- Hollow right-angle link from a robot's elbow joint to its forearm tube; wires pass through.
- Datum: centre of the joint-side opening, which faces -Z. The tube-side opening faces +X, with its centre at X 48, Z 44.
- Joint side: a Ø66.91 spigot enters 8 mm. It has twelve radial M2.5 threads, 4.35 mm from its shoulder, first at 15° from +X, and a 3 mm pin at +X, 3.2 mm from the shoulder.
- Tube side: a Ø59.91 spigot, the same in all else, with angles from +Z.
- An 8 mm wide rubber band covers each ring of screws, on seats of Ø73 and Ø66.
- A wire tube's Ø26 head stands 10 mm into the joint side.
- 28 N m peak from the motor about Z, and as bending at the tube, with 14 N m of torsion there. When the joint's brake catches the moving arm, its clutch slips only at 37 to 55 N m, so the first two can reach 55 N m. The wrist sits 104 mm beside the tube's axis and 213 mm from the joint's, so the torsion then reaches about 55 x 104 / 213 = 27 N m.
- People nearby; dust and splashes. 3,000 a year.

A hollow bend with two accurate openings would waste most of a milled block, and 3,000 a year carries a die. So it is cast in A380, bored at both ends and painted.

Two slides core the inside, one from each opening, and meet on the mitre. Each has 1.3° of draft. The wall is at least 3.5 mm in the bend, and the machined faces carry 0.5 mm of stock.

The outside swings round the inner corner in one sweep from Ø75 to Ø68, so there is no edge to hurt a hand.

Each opening ends in a 3 mm thick rim with twelve countersunk holes, 4.45 mm from the face. That is 0.1 mm further than the spigot's threads, so the screws pull the shoulder tight. At the tube, 55 N m of bending, as the brake slips, loads the worst screw with 2 x 55 / (0.03 x 12) = 306 N. A notch in each rim takes the pin and fixes the angle.

CAD program (CadQuery, mm):

```python
"""Elbow piece."""

import math
import cadquery as cq

UPPER_ARM_SIDE = 120
FOREARM_SIDE = 27
SEAM = 1  # between a housing and the port that it turns
LEAD_IN = 0.4
FIT = 0.02
SUNK = 0.15  # a countersunk head under its face
STOCK = 0.5  # on the castings' machined faces
CORE_DRAFT = 1.3
DOWEL = 3
DOWEL_NOTCH = 5.2
CLEAR = {2.5: 2.9, 3: 3.4, 4: 4.5, 6: 6.6}


def countersink(screw):
    return 2.24 * screw + 2 * SUNK


class Port:
    """A rim under a rubber band, which takes a spigot and a ring of radial countersunk screws."""

    def __init__(self, outer, bore, band, screw, screws):
        self.outer, self.bore, self.band = outer, bore, band
        self.screw, self.screws = screw, screws
        self.rim = outer - 1
        self.sink = countersink(screw)
        self.screw_z = self.sink / 2 + 0.6 - band  # as far from the rim's face as the band covers


MEDIUM_PORT, MEDIUM_PORT_Z = Port(37.5, 33.5, 8, 2.5, 12), 48
ELBOW_PORT = Port(34, 30, 8, 2.5, 12)
ELBOW_X, ELBOW_Z, ELBOW_WALL = 48, UPPER_ARM_SIDE - FOREARM_SIDE - MEDIUM_PORT_Z - SEAM, 3.5

# each face has its z out of the port
ELBOW_FACES = (
    (MEDIUM_PORT, cq.Plane(origin=(0, 0, 0), xDir=(1, 0, 0), normal=(0, 0, -1))),
    (ELBOW_PORT, cq.Plane(origin=(ELBOW_X, 0, ELBOW_Z), xDir=(0, 0, 1), normal=(1, 0, 0))),
)


def port_cut(port):
    """What is machined off a cast port: its face, the band's seat and the bore."""
    return (
        cq.Workplane("XZ")
        .polyline([
            (0, -port.band - 0.5),
            (port.bore, -port.band - 0.5),
            (port.bore, -LEAD_IN),
            (port.bore + LEAD_IN, 0),
            (port.rim, 0),
            (port.rim, -port.band),
            (port.outer - 0.2, -port.band),
            (port.outer - 0.2, 1),
            (0, 1),
        ])
        .close()
        .revolve(360, (0, 0, 0), (0, 1, 0))
    )


def drill_rim(body, port, face):
    r, mouth, depth = CLEAR[port.screw] / 2, port.sink / 2, port.rim - port.bore + 0.5
    hole = (
        cq.Workplane("XZ", origin=(0, 0, port.screw_z))
        .polyline([(-depth, 0), (-depth, r), (r - mouth, r), (0.1, mouth + 0.1), (0.1, 0)])
        .close()
        .revolve(360, (0, 0, 0), (1, 0, 0))
        .val()
    )
    holes = (
        cq.Workplane(face)
        .polarArray(port.rim, 180 / port.screws, 360, port.screws)
        .eachpoint(lambda loc: hole.moved(loc), True)
    )
    notch = (
        cq.Workplane(face)
        .center(port.rim, 0)
        .rect(2 * depth, DOWEL + 2 * FIT)
        .extrude(-DOWEL_NOTCH)
    )
    return body.cut(holes).cut(notch)


def elbow_bend(inset):
    """Circles that swing a quarter turn round the crotch, from the elbow's port to the forearm's."""
    x0, z0, hoops = ELBOW_X - ELBOW_PORT.band, MEDIUM_PORT.band, []
    for k in range(9):
        angle = math.radians(k * 90 / 8)
        c, s = math.cos(angle), math.sin(angle)
        u, v = MEDIUM_PORT.outer * c, ELBOW_PORT.outer * s
        plane = cq.Plane(
            origin=(x0 - x0 * c, 0, z0 + (ELBOW_Z - z0) * s),
            xDir=(u, 0, -v),
            normal=(v, 0, u),
        )
        hoops.append(cq.Workplane(plane).circle(math.hypot(u, v) - inset).val())
    return cq.Workplane(obj=cq.Solid.makeLoft(hoops))


def port_stub(port, face, radius):
    return (
        cq.Workplane(face)
        .workplane(offset=STOCK)
        .circle(radius)
        .extrude(-(port.band + STOCK))
    )


def elbow_skin():
    skin = elbow_bend(0)
    for port, face in ELBOW_FACES:
        skin = skin.union(port_stub(port, face, port.rim + STOCK))
    return skin


def elbow_room(k):
    """Cored from one port as far as the mitre, where the two cores meet"""
    port, face = ELBOW_FACES[k]
    mitre = cq.Plane(origin=(0, 0, ELBOW_Z + 2), xDir=(0, 1, 0), normal=(1, 0, 1))
    reach = elbow_bend(ELBOW_WALL).union(port_stub(port, face, port.outer))
    length, mouth = 80, port.bore - STOCK
    core = cq.Solid.makeCone(
        mouth,
        mouth - length * math.tan(math.radians(CORE_DRAFT)),
        length,
        face.toWorldCoords((0, 0, STOCK)),
        face.zDir * -1,
    )
    side = cq.Workplane(mitre).rect(400, 400).extrude(200 if k else -200)
    return cq.Workplane(obj=core).intersect(reach).intersect(side)


piece = elbow_skin()
for k, (port, face) in enumerate(ELBOW_FACES):
    piece = piece.cut(elbow_room(k))
    piece = piece.cut(cq.Workplane(obj=port_cut(port).val().moved(face.location)))
    piece = drill_rim(piece, port, face)

result = piece
```
